Inside a small motor, two nested disc springs press the rear bearing forward with 58 N. I need the piece between them, which passes that force to the bearing's outer ring only.

The bearing is a 684 in a 9 mm bore. The flat of its outer ring lies between diameters of 7.8 and 8.8 mm. Its inner ring, up to 5.6 mm across, turns at 1,200 rpm in the same plane. The springs are 8 mm outside with a 4.2 mm bore, and their outer edge faces the bearing. They are kept central on the axis.

The piece must be free to slide in the bore as the motor warms. It may take up to 0.5 mm of length. Clean, lightly greased surroundings; 500 pieces a year.

Without this piece the spring's 8 mm edge would stand only 0.1 mm inside the outer ring's flat, and a small offset would let it slip off toward the bearing's shield. A flat washer widens that contact.

Its outside is 8.8 mm, which leaves 0.1 mm all round in the 9 mm bore, so it slides but can't wander far. The 6.4 mm hole clears the turning inner ring by 0.4 mm all round. The spring's edge lies almost directly over the bearing's ring, so there is little bending, and 0.4 mm is thick enough within the 0.5 mm allowed.

I laser cut it from stainless 304 sheet, which needs no coating that could flake into the bearing. Tumbling afterwards takes off the burr, which would otherwise tilt the washer or scratch the bore. Both faces are the same, so it can't be fitted the wrong way round.

The model, in CadQuery:

```python
"""Preload shim. Leads the springs' force into the rear bearing's outer ring, which slides in its seat."""

import cadquery as cq

SHIM_D, SHIM_BORE, SHIM_T = 8.8, 6.4, 0.4

result = cq.Workplane("XY").circle(SHIM_D / 2).circle(SHIM_BORE / 2).extrude(SHIM_T)
```
